- Closes the gear room of a blue, see-through micro servo and carries it on a panel. X from the middle; heights from the panel face, mm.
- Panel: cut-out 23.5 x 12.5, 2 mm screws at X ±14.2.
- Middle case below: 23 x 12, with a 0.5 lip inside, 20.7 x 9.7.
- Four 1.0 thread-forming screws at X ±10.2, Y ±4.7, tips at 4.1.
- Around X 0: gears 9.82 across to 0.5 and 9.3 across to 3.6, pinion 3.6 across to 7.95, fixed pin 1.0 across to 9.5. The pin's top pushes sideways with 25 N.
- Around X 5.8: gear 9.7 across, 0.65 to 1.45; output gear 8.98 across, 3.75 to 7.95; its 5.6 collar to 8.6, then its 4.8 shaft, which needs a bearing.
- At X -5.75: motor pinion, 2.35 across, to 1.1.
- Output lug: 36° wide, radius 4.55, 7.95 to 8.75, toward +X at centre. Stop it at ±95° against 0.147 N·m.
- Must survive 1 m drops. 300,000 yearly; straight-pull mould.

The cover follows the gears: a low roof at 5.6 mm, a round boss of 11.2 mm over the output, and a square block beside it for the tall pinion and its pin. Clear ABS shows the gears and takes formed threads in 0.85 mm pilots. It is injection moulded.

A ring under the boss's roof, bored 4.86 mm, is the output bearing; its lower face, 0.1 mm above the collar, takes a pull on the shaft. The pin's socket bears over about 1.2 mm, so 25 N makes about 21 MPa.

Two blocks start 113° from the centre direction, which is 95° plus half the lug. They overlap the lug by 1.0 mm², 39 MPa at stall.

The ears are 2.2 mm thick, with 2.2 mm holes slotted to the tips, and 0.25 mm fillets at their roots against knocks. Walls are 1.1 mm, thinner around the gears.

The model, in CadQuery:

```python
"""Top cover. Gear housing with the ears, the output bearing and the gear pin's socket; z = 0 on the deck, the middle case's top, level with the panel face.

DECK, SHOULDER, BOSS_TOP, RING_Z, GEAR_Z, PIN_TOP and SOCKET_Z count from the servo's base, 15.2 mm lower."""

from math import cos, radians, sin, tan
import cadquery as cq

LENGTH, CORNER_R, EDGE_R = 23, 0.5, 0.25
WIDTH = 12  # as the middle case, whose 10 mm high wall beside the motor would be only 0.7 thick at 11.5
DECK = 15.2
SHOULDER = 20.8
BOSS_TOP = 25
OUTPUT_X = 5.8
PIN_X = 0
BOSS_D, BOSS_EDGE_R, BLOCK_END, BLOCK_W = 11.2, 0.4, -2.8, 5.4
EAR_SPAN, EAR_T = 32.8, 2.2
EAR_PITCH, EAR_HOLE_D, EAR_SLOT = 28.4, 2.2, 1.5  # micro servo mount, for 2 mm screws
DIMPLE_X, DIMPLE_Y, DIMPLE_D, DIMPLE_DEPTH = 13.3, 3.1, 1.7, 0.25
MARK_X, MARK_D, MARK_DEPTH = -7, 2.2, 0.1
BOSS_MARK_X, BOSS_MARK_Y, BOSS_MARK_D = 8.9, 2.5, 1.2
RING_D, RING_Z = 6.2, 23.9  # the ring under the boss's roof: output bearing and thrust face
PAD_FROM, PAD_TO, PAD_T = -9.5, -4.8, 0.1  # a band across the roof, over the motor
WALL, BOSS_WALL, ROOM_R = 1.1, 0.9, 0.3
DRAFT = 0.5
FIT, GAP, AIR = 0.02, 0.05, 0.15  # close fit that locates a shaft, locating fit, and free gap
FLOAT = 0.1
LEAD_IN = 0.2
RECESS = 0.2  # in the deck, under gear 1
SCREW_X = 10.2
SCREW_Y = 4.7
POST_R = 1.5
CLEAR_D = 1.2
PILOT_D = 0.85
SCREWS = [(i * SCREW_X, j * SCREW_Y) for i in (-1, 1) for j in (1, -1)]
FACE = [0.6, 0.8, 2, 4.2]  # face widths of gears 1 to 3 and the output gear
GEAR_Z = [DECK - RECESS + FLOAT + sum(FACE[:k]) + k * AIR for k in range(len(FACE))]  # their undersides
PIN_D = 1
PIN_TOP = 24.7
PIN_EYE_D = 0.8
SOCKET_Z = GEAR_Z[3] + FACE[3] + FLOAT
SOCKET_D = 2.4
GEAR_ROOM_D, PINION_ROOM_D = 10.1, 4
SPLINE_D = 4.8
JOURNAL_PLAY = 0.06
TRAVEL = 95
LUG_ANGLE = 36
STOP_R = 2.95
STOP_ANGLE = 30


def polar(radius, angle):
    return radius * cos(angle), radius * sin(angle)


def room(inset=0):
    """The inside of the case, between its walls and corner posts."""
    return (
        cq.Sketch()
        .rect(LENGTH - 2 * (WALL + inset), WIDTH - 2 * (WALL + inset))
        .push(SCREWS)
        .circle(POST_R + inset, mode="s")
        .reset()
        .clean()
        .vertices("<X or >X or <Y or >Y")
        .fillet(ROOM_R - inset)
    )


def sector(inner, outer, start, end, height):
    """Part of a ring, between two angles in degrees."""
    angles = [radians(a) for a in (start, (start + end) / 2, end)]
    inside, outside = ([polar(r, a) for a in angles] for r in (inner, outer))
    return (
        cq.Workplane()
        .moveTo(*outside[0])
        .threePointArc(outside[1], outside[2])
        .lineTo(*inside[2])
        .threePointArc(inside[1], inside[0])
        .close()
        .extrude(height)
    )


def drafted(length, width, height):
    """A rounded rectangle extruded upwards, narrowing by the draft on its way."""
    plan = cq.Sketch().rect(length, width).vertices().fillet(CORNER_R)
    return cq.Workplane().placeSketch(plan).extrude(height, taper=DRAFT)


def cones(points, z, bottom_r, top_r, height):
    """Upright cones that stand at height z."""
    cone = cq.Solid.makeCone(bottom_r, top_r, height, cq.Vector(0, 0, z))
    return cq.Workplane().pushPoints(points).eachpoint(lambda loc: cone.moved(loc))


def cylinder(x, y, z, diameter, height):
    """An upright cylinder that stands at height z."""
    return cq.Workplane(origin=(x, y, z)).circle(diameter / 2).extrude(height)


def lean(height):
    """What the draft takes off a wall over its height."""
    return height * tan(radians(DRAFT))


shoulder, top, socket = SHOULDER - DECK, BOSS_TOP - DECK, SOCKET_Z - DECK
ceiling, roof, ring = shoulder - WALL, top - BOSS_WALL, RING_Z - DECK
stop_from, stop_h = TRAVEL + LUG_ANGLE / 2, BOSS_TOP - BOSS_WALL - GEAR_Z[3] - FACE[3] - AIR

cover = drafted(LENGTH, WIDTH, shoulder).faces(">Z").edges().fillet(EDGE_R)

# Slotted ears
side = drafted(EAR_SPAN, (WIDTH - EAR_SLOT) / 2, EAR_T)
side_y = (WIDTH + EAR_SLOT) / 4
ears = (
    cq.Workplane()
    .box(EAR_PITCH, 2 * EAR_SLOT, EAR_T, centered=(True, True, False))
    .union(side.translate((0, side_y, 0)))
    .union(side.translate((0, -side_y, 0)))
    .cut(cones([(-EAR_PITCH / 2, 0), (EAR_PITCH / 2, 0)], 0,
               EAR_HOLE_D / 2, EAR_HOLE_D / 2 + lean(EAR_T), EAR_T))
)
cover = cover.union(ears)

# Fillets at the ears' roots, against a knock
root_length = LENGTH + 2 * EDGE_R - 2 * lean(EAR_T)
roots = (
    cq.Workplane()
    .box(root_length, WIDTH - 2 * CORNER_R, 2 * EDGE_R)
    .translate((0, 0, EAR_T))
    .cut(
        cq.Workplane("XZ", origin=(0, 0, EAR_T + EDGE_R))
        .pushPoints([(-root_length / 2, 0), (root_length / 2, 0)])
        .circle(EDGE_R)
        .extrude(WIDTH / 2, both=True)
    )
)
cover = cover.union(roots)
dimples = [(i * DIMPLE_X, j * DIMPLE_Y) for i in (-1, 1) for j in (-1, 1)]
cover = cover.cut(cones(dimples, EAR_T - DIMPLE_DEPTH, DIMPLE_D / 2 - DIMPLE_DEPTH, DIMPLE_D / 2, DIMPLE_DEPTH))

# Round boss and square block
boss_from = shoulder - 2 * EDGE_R
boss_h = top - boss_from
boss = (
    cones([(OUTPUT_X, 0)], boss_from, BOSS_D / 2, BOSS_D / 2 - lean(boss_h), boss_h)
    .rotate((OUTPUT_X, 0, 0), (OUTPUT_X, 0, 1), 180)  # the seam lies inside the block
)
block = (
    drafted(OUTPUT_X - BLOCK_END, BLOCK_W, boss_h)
    .translate(((BLOCK_END + OUTPUT_X) / 2, 0, boss_from))
)
cover = cover.union(block.union(boss)).faces(">Z").edges().fillet(BOSS_EDGE_R)
cover = (
    cover
    .cut(cylinder(MARK_X, 0, shoulder - MARK_DEPTH, MARK_D, MARK_DEPTH))
    .cut(cylinder(BOSS_MARK_X, BOSS_MARK_Y, top - MARK_DEPTH, BOSS_MARK_D, MARK_DEPTH))
)

# Gear room, with the walls hollowed beside the wheels
gear_room = (
    cq.Workplane()
    .placeSketch(room(), room(lean(ceiling)).moved(cq.Location((0, 0, ceiling))))
    .loft(ruled=True)
    .faces(">Z")
    .edges()
    .fillet(EDGE_R)
)
cover = cover.cut(gear_room)
for x, height in ((PIN_X, ceiling), (OUTPUT_X, EAR_T - EDGE_R)):
    cover = cover.cut(cones([(x, 0)], 0, GEAR_ROOM_D / 2, GEAR_ROOM_D / 2 - lean(height), height))
cover = cover.union(
    cq.Workplane()
    .box(PAD_TO - PAD_FROM, WIDTH - WALL, PAD_T)
    .translate(((PAD_FROM + PAD_TO) / 2, 0, ceiling - PAD_T / 2))
)
bore_r = BOSS_D / 2 - BOSS_WALL + lean(shoulder)
cover = (
    cover
    .cut(cones([(OUTPUT_X, 0)], 0, bore_r, bore_r - lean(roof), roof))
    .cut(cones([(PIN_X, 0)], ceiling, PINION_ROOM_D / 2,
               PINION_ROOM_D / 2 - lean(socket - ceiling), socket - ceiling))
)

# Socket of the gear pin
cover = (
    cover
    .union(cylinder(PIN_X, 0, socket, SOCKET_D, roof - socket))
    .cut(cylinder(PIN_X, 0, socket, PIN_D + FIT, PIN_TOP + GAP - SOCKET_Z))
    .cut(cylinder(PIN_X, 0, socket, PIN_EYE_D, top - socket))
    .cut(cones([(PIN_X, 0)], socket, PIN_D / 2 + LEAD_IN, PIN_D / 2, LEAD_IN))
)

# End stops and output bearing
for start in (stop_from, -stop_from - STOP_ANGLE):
    stop = sector(STOP_R, (BOSS_D - BOSS_WALL) / 2, start, start + STOP_ANGLE, stop_h)
    cover = cover.union(stop.translate((OUTPUT_X, 0, roof - stop_h)))
cover = (
    cover
    .union(cylinder(OUTPUT_X, 0, ring, RING_D, roof - ring))
    .cut(cylinder(OUTPUT_X, 0, ring, SPLINE_D + JOURNAL_PLAY, top - ring))
    .cut(cones([(OUTPUT_X, 0)], ring, SPLINE_D / 2 + LEAD_IN, SPLINE_D / 2, LEAD_IN))
)

# Pilots of the case screws
cover = (
    cover
    .cut(cq.Workplane().pushPoints(SCREWS).circle(PILOT_D / 2).extrude(ceiling))
    .cut(cones(SCREWS, 0, CLEAR_D / 2, CLEAR_D / 2 - 2 * LEAD_IN, 2 * LEAD_IN))
)

result = cover
```
